Design the lower half of a pool cleaner's dry housing. Outside is water at 30 kPa.

Datum: the drive shafts' common axis, at the cleaner's middle; mm. Two motor plates, 35 wide and 3 thick, have outer faces 107 out and feet 18 below. The motors reach in to 27 out; they are 37 across, 34.4 between 77 and 36 out, and 30 further in. Motor pilots are 12 across; shaft seals are 6 x 16 x 7; pinions begin 119.5 out. The battery, 48 x 65, is centred 15 behind, its base 47.5 below. The circuit board, 74 x 78, lies 66 left in the front view, 61.5 behind, 16 below; its screws stand 98.5 left, 27 and 96 behind, and 33.5 left, 65.5 and 96 behind. A pump motor, 48 across, hangs 76 behind, down to 23 below.

The flat cover closes 41 above; its ribs, 42 and 78 to either side, reach down to 29 above. Chassis seats lie 51 below: 78 to either side, 7.5 ahead; 80 to either side, 78.5 behind. Room ends 117 behind and, up to 23 above, 24 ahead. 30,000 yearly.

A deep box full of seats and ledges calls for moulding. PC-ABS is tough and stiff enough for 3.5 mm walls. Outside it is 224 x 129 mm and 92 mm high, parted at its flange.

The flange stands out 11 mm. It has a gasket groove 4 mm wide and 2.3 mm deep, with sixteen screw bosses outside it, so no cover screw enters the dry room. The chassis screws end in blind bosses.

Each motor plate stands on ledges and against upright ribs. One slide a side forms the seal's seat in line with the bore for the motor's pilot, so shaft and seal share an axis.

At depth the cover takes 0.224 x 0.129 m x 30 kPa = 870 N. Bulkheads behind the motors carry piers that stop 0.2 mm under the cover's ribs and support them once it bends. Further ribs stiffen the floor and form the battery's cradle.

CAD program (FreeCAD, mm):

```python
"""Motor box. x runs to the right in the front view, y to the rear from midway between the cleaner's axles, z up from the pool's floor; the brief's datum lies at y = -68.5, z = 67."""

import math
import FreeCAD as App
import Part
from FreeCAD import Vector

SIDES = (1, -1)  # right and left in the front view


def both(*points):
    """The points and their twins on the other side."""
    return [(s * x, *rest) for x, *rest in points for s in SIDES]


AXLE_Y, AXLE_Z = 110.5, 67  # both axles, ahead of and behind the middle
MODULE = 1.5
RING_TEETH = 74
PINION_TEETH = 18
MOTOR_Y = -AXLE_Y + MODULE * (RING_TEETH - PINION_TEETH) / 2  # level with the axles
BOX, BOX_R, BOX_Z0, BOX_Z1, BOX_WALL, FLANGE = (-112, 112, -92, 37), 7, 16, 108, 3.5, 11
BOX_SCREWS = [(x, y) for x in (-96, -48, 0, 48, 96) for y in (BOX[2] - 7.3, BOX[3] + 7.3)] + both(*((BOX[1] + 7.3, y) for y in (-84, -27.5, 29)))
BOX_FEET = both((78, -76), (80, 10))
MOTOR_SEAT_X, MOTOR_PLATE, MOTOR_PLATE_T = 107, (17.5, 18, 33), 3  # the plate on each motor's face: its half width, and its reach below and above the shaft
MOTOR_X = MOTOR_SEAT_X - MOTOR_PLATE_T
MOTOR_D = 34.4
MOTOR_PILOT = 12
BOX_RIBS, BULKHEAD_Y, RIB_Z = (42, 78), -48.2, 96  # the cover's ribs reach down to RIB_Z, and stand on the bulkheads' piers under water
DRIVE_SEAL = (6, 16, 7)
BATTERY = (48, 65, 73.5)
BATTERY_Y = -53.5
MAIN_AT = (-66, -7, 51)
MAIN_HOLES = [(-32.5, -34.5), (-32.5, 34.5), (32.5, 34.5), (32.5, 4)]
BIG, SMALL = 3.5, 2.9  # thread-forming screws
X, Y, Z = Vector(1, 0, 0), Vector(0, 1, 0), Vector(0, 0, 1)


def tan(degrees):
    return math.tan(math.radians(degrees))


def rod(at, way, d, length, draft=0.0):
    """A round boss, pin or hole from a point; it narrows by its draft on the way."""
    if draft:
        return Part.makeCone(d / 2, d / 2 - length * tan(draft), length, Vector(*at), way)
    return Part.makeCylinder(d / 2, length, Vector(*at), way)


def oblong(x0, x1, y0, y1, r, z, grow=0.0):
    """A rectangle with round corners at a height."""
    x0, x1 = min(x0, x1) - grow, max(x0, x1) + grow
    y0, y1 = min(y0, y1) - grow, max(y0, y1) + grow
    if not r:
        return Part.makePolygon([Vector(x, y, z) for x, y in ((x0, y0), (x1, y0), (x1, y1), (x0, y1), (x0, y0))])
    r += grow
    centres = ((x1 - r, y1 - r), (x0 + r, y1 - r), (x0 + r, y0 + r), (x1 - r, y0 + r))
    arcs = [Part.makeCircle(r, Vector(x, y, z), Z, 90 * i, 90 * i + 90) for i, (x, y) in enumerate(centres)]
    edges = []
    for i, arc in enumerate(arcs):
        edges += [Part.makeLine(arcs[i - 1].Vertexes[-1].Point, arc.Vertexes[0].Point), arc]
    return Part.Wire(edges)


def pad(x0, x1, y0, y1, z0, z1, r=0.0, draft=0.0):
    """A block, rib or pocket from z0 to z1; it narrows by its draft on the way."""
    if not draft:
        return Part.Face(oblong(x0, x1, y0, y1, r, z0)).extrude(Z * (z1 - z0))
    return Part.makeLoft([oblong(x0, x1, y0, y1, r, z0), oblong(x0, x1, y0, y1, r, z1, -abs(z1 - z0) * tan(draft))], True, True)


def pilot(at, way, screw, depth):
    """The cored hole that a screw forms its thread in."""
    return rod(at, way, round(0.795 * screw, 2), depth, 0.55)


def post(x, y, z, way, screw, length):
    """A screw boss from its end face at z to the wall that carries it."""
    return rod((x, y, z), way, 2 * screw, length, -0.7)


def foot(x, y, z):
    """A boss on the floor for a foot's screw; its seam lies inside the rib that crosses it."""
    turn = math.degrees(math.acos((x - math.copysign(BOX_RIBS[1], x)) / 3.8))
    return rod((x, y, z), -Z, 7.5, 11, -1).rotated(Vector(x, y, z), Z, turn)


def box_pad(grow, z0, z1, draft=0.0):
    x0, x1, y0, y1 = BOX
    return pad(x0 - grow, x1 + grow, y0 - grow, y1 + grow, z0, z1, BOX_R + grow, draft)


def round_battery(wall, z0, z1):
    """The two sides and the back of the battery's cradle; they thin toward z1."""
    x, y = BATTERY[0] / 2 + 0.5, BATTERY_Y + BATTERY[1] / 2 + 0.5
    thick = wall + 2 * abs(z1 - z0) * tan(0.55)
    outside = pad(-x - thick, x + thick, BOX[2] + 4.2, y + thick, z0, z1, draft=0.55)
    return outside.cut(pad(-x, x, BOX[2], y, z0, z1, draft=-0.55))


def motor_room(side):
    return rod((side * 40 - 10, MOTOR_Y, AXLE_Z), X, MOTOR_D + 0.2, 20)


floor, lip, ledge = BOX_Z0 + BOX_WALL, BOX_Z1 - 4.3, AXLE_Z - MOTOR_PLATE[1] - 0.05
board = [(MAIN_AT[0] + x, MAIN_AT[1] + y) for x, y in MAIN_HOLES]

room = box_pad(-BOX_WALL, BOX_Z1, floor, 0.8)
for s in SIDES:  # upright seats for the motors' plates, with a ledge for each foot
    x = MOTOR_SEAT_X
    points = [Vector(s * u, -100, z) for u, z in ((115, floor - 1), (MOTOR_X - 0.8, floor - 1), (MOTOR_X - 0.5, ledge), (x, ledge), (x, AXLE_Z + 15), (115, AXLE_Z + 21))]
    seat = Part.Face(Part.makePolygon(points + points[:1])).extrude(Y * 60)
    room = room.cut([seat.common(pad(-120, 120, MOTOR_Y + u - 1.8, MOTOR_Y + u + 1.8, floor - 2, 95, draft=0.55)) for u in (-12, 12)])
    # a bulkhead behind each motor, with piers under the cover's ribs; a saddle for the motor's body
    x = BOX_RIBS[0]
    bulkhead = pad(s * (x - 4.7), s * 115, BULKHEAD_Y - 1.55, BULKHEAD_Y + 1.55, floor - 1, RIB_Z - 0.2, draft=0.55)
    gaps = [pad(s * a, s * b, BULKHEAD_Y - 5, BULKHEAD_Y + 5, RIB_Z - 10, BOX_Z1, draft=-3) for a, b in ((x + 4.5, BOX_RIBS[1] - 4.5), (BOX_RIBS[1] + 4.5, 120))]
    saddle = pad(s * x - 1.25, s * x + 1.25, BOX[2], BULKHEAD_Y, floor - 1, AXLE_Z - 8, draft=0.55).cut(motor_room(s))
    room = room.cut([bulkhead.cut(gaps), saddle])
room = room.cut([foot(x, y, floor + 10) for x, y in BOX_FEET] + [post(x, y, MAIN_AT[2], -Z, SMALL, 35) for x, y in board])
room = room.cut([pad(x - 2.6, x + 2.6, y, to, floor - 1, MAIN_AT[2] - 1.5, draft=0.55) for (x, y), to in zip(board, (BULKHEAD_Y, BOX[3], BOX[3]))])  # these join the walls beside them
room = room.cut([round_battery(1.8, floor - 1, floor + 22)] + [pad(x - 1.1, x + 1.1, BOX[2], BATTERY_Y - BATTERY[1] / 2 - 0.5, floor - 1, floor + 22, draft=0.55) for x in (-14, 14)])
ribs = [pad(x - 1.1, x + 1.1, y, BOX[3], floor - 1, floor + 14, draft=0.7) for x, y in both((14, -19), (BOX_RIBS[0], BULKHEAD_Y), (BOX_RIBS[1], BOX[2]))]
ribs += [pad(s * 25.6, s * x, y - 1.1, y + 1.1, floor - 1, floor + 14, draft=0.7) for s in SIDES for x, y in ((BOX_RIBS[0], BULKHEAD_Y), (BOX[1], -19.3))]
room = room.cut(ribs).removeSplitter()

box = box_pad(0, BOX_Z1, BOX_Z0, 0.8).fuse(box_pad(FLANGE, BOX_Z1, lip, 2)).removeSplitter()
box = box.fuse([post(x, y, lip - 8, Z, BIG, 8) for x, y in BOX_SCREWS])
ribs = [pad(x - 1.3, x + 1.3, 30, BOX[3] + 8, lip, BOX_Z0 + 24, draft=0.52) for x in (-72, -24, 24, 72)] + [pad(s * 106, s * (BOX[1] + 8), y - 1.3, y + 1.3, lip, BOX_Z0 + 24, draft=0.52) for s in SIDES for y in (-12, 14)]
box = box.fuse(ribs)  # against the water's pressure
box = box.fuse([rod((s * (MOTOR_SEAT_X + 3), MOTOR_Y, AXLE_Z), X * s, DRIVE_SEAL[1] + 6.3, 8.5, 1) for s in SIDES]).removeSplitter()
box = box.cut(room)
box = box.cut(box_pad(3.6, BOX_Z1, BOX_Z1 - 2.3).cut(box_pad(-0.4, BOX_Z1 + 1, BOX_Z1 - 3)))  # the gasket's groove
for s in SIDES:  # the seal's seat, in line with the bore for the motor's pilot
    seal = (s * (MOTOR_SEAT_X + 4), MOTOR_Y, AXLE_Z)
    box = box.cut([rod(seal, X * s, DRIVE_SEAL[1] - 0.05, 8), rod(seal, X * -s, MOTOR_PILOT + 0.1, 6), rod((s * (MOTOR_SEAT_X + 10.9), MOTOR_Y, AXLE_Z), X * s, DRIVE_SEAL[1] - 0.1, 1, -30)])
box = box.cut([pilot((x, y, BOX_Z1), -Z, BIG, 13) for x, y in BOX_SCREWS] + [pilot((x, y, BOX_Z0), Z, BIG, 11.2) for x, y in BOX_FEET] + [pilot((x, y, MAIN_AT[2]), -Z, SMALL, 22) for x, y in board])

result = box.removeSplitter()
Part.show(result)
```
